Job: the cover across the rear end of a delivery robot's chassis. 200 a year, white, wiped with disinfectant, and knocked by feet.

Datum: floor, and the robot's middle; x points out to the rear, y across.
- Side covers, 3 mm thick, end at x = 338. Their outer faces are at y = ±250, their lower edges at z = 140 and their tops at 246, where a flange turns 26 mm inward.
- Laser scanners look out just above; keep below z = 250.
- Castors swivel about x = 303, y = ±166. Their wheels are 100 high and sweep a radius of 84.
- A bumper, y = ±80 and z = 26 to 40, sticks out to x = 425.
- A 30 mm pull knob at y = 0, z = 96 ends at x = 392. Two fingers must get round it, but nothing may catch on it.
- Four sensor sleeves, 17 across, sit at y = ±83 and ±111, z = 157.
- The chassis holds the cover by fittings bonded inside its end wall, so it needs no screw holes: two steel brackets at y = ±102, z = 90 to 128, two steel hangers at y = ±72, z = 209 to 238, and two ABS blocks that back it where feet hit, at y = ±50 to ±112, z = 60 to 86.

This is a large, shallow shell in modest numbers, so I vacuum form it from ABS, rout its edges and openings, and paint it. The nominal wall is 3 mm, to match the side covers.

The outer face lies at x = 392, level with the knob's end, so the knob is sunk flush. Its window is a slot of 80 x 44 mm, with 25 mm on each side of the knob for fingers. Corners of 55 mm radius bring the shell round to the side covers, with a seam of 1 mm. The top edge has a 10 mm radius and turns into the same 26 mm flange, which stiffens it.

The lower edge follows what lies behind. It passes over the bumper at 57 mm and dips to 44 beside it. Then it climbs to 116 and on to 140 at the corners, so that the castor wheels swing clear of it. The sensor holes are 17.5 mm.

The part in CadQuery (millimetres):

```python
"""Rear skirt."""

import math
import cadquery as cq

SIDES = (-1, 1)
WIDTH = 500
CORNER_R = 55
WALL = 3  # of all formed covers
SIDE_Y = WIDTH / 2
SKIRT_X, SKIRT_TOP, SKIRT_EDGE_R, SKIRT_FLANGE = 392, 246, 10, 26
SKIRT_SPLIT_X = 339
FORM_DRAFT = 3  # degrees, of the top flange
SKIRT_END_EDGE = [(84, 57), (93, 44), (116, 44), (176, 116), (SIDE_Y, 140)]  # lower edge (y, z)
SONAR_PITCH = 28
SONAR_SLEEVE_D = 17
END_SONAR_Y = 97
END_SONAR_Z = 157
RELEASE_Z = 96
RELEASE_WINDOW = (80, 44)  # the knob lies sunk in it, with room for two fingers


def mirrored(half):
    """The points of a half outline, after their mirror images."""
    return [(-u, v) for u, v in reversed(half)] + list(half)


def skirt_outline(inset):
    return (
        cq.Sketch()
        .rect(2 * (SKIRT_X - inset), WIDTH - 2 * inset)
        .vertices()
        .fillet(CORNER_R - inset)
        .reset()
    )


def skirt_body(inset):
    top = SKIRT_TOP - inset
    crown = CORNER_R - 1 - inset
    return (
        cq.Workplane("XY")
        .placeSketch(skirt_outline(inset))
        .extrude(top)
        .faces(">Z")
        .workplane(origin=(0, 0, top))
        .placeSketch(skirt_outline(inset))
        .extrude(crown * math.tan(math.radians(FORM_DRAFT)), taper=90 - FORM_DRAFT)
        .edges()
        .filter(lambda e: abs(e.Center().z - top) < 0.01)
        .fillet(SKIRT_EDGE_R - inset)
    )


def skirt_shell():
    opening = (
        cq.Workplane("XY", origin=(0, 0, SKIRT_TOP))
        .placeSketch(skirt_outline(SKIRT_FLANGE))
        .extrude(2 * WALL, both=True)
    )
    return skirt_body(0).cut(skirt_body(WALL)).cut(opening)


def end_skirt_trim():
    """Outline and openings, in y and z."""
    points = mirrored([*SKIRT_END_EDGE, (SIDE_Y + 10, SKIRT_END_EDGE[-1][1]), (SIDE_Y + 10, SKIRT_TOP + 10)])
    sonars = [(s * END_SONAR_Y + t * SONAR_PITCH / 2, END_SONAR_Z) for s in SIDES for t in SIDES]
    length, height = RELEASE_WINDOW
    return (
        cq.Sketch()
        .polygon([*points, points[0]])
        .vertices(cq.selectors.BoxSelector((1 - SIDE_Y, 0, -1), (SIDE_Y - 1, SKIRT_TOP, 1)))
        .fillet(8)
        .reset()
        .push(sonars)
        .circle(SONAR_SLEEVE_D / 2 + 0.25, mode="s")
        .reset()
        .push([(0, RELEASE_Z)])
        .slot(length - height, height, mode="s")
        .reset()
    )


trim = (
    cq.Workplane("YZ")
    .workplane(offset=SKIRT_SPLIT_X)
    .placeSketch(end_skirt_trim())
    .extrude(2 * CORNER_R)
)

result = skirt_shell().intersect(trim)
```
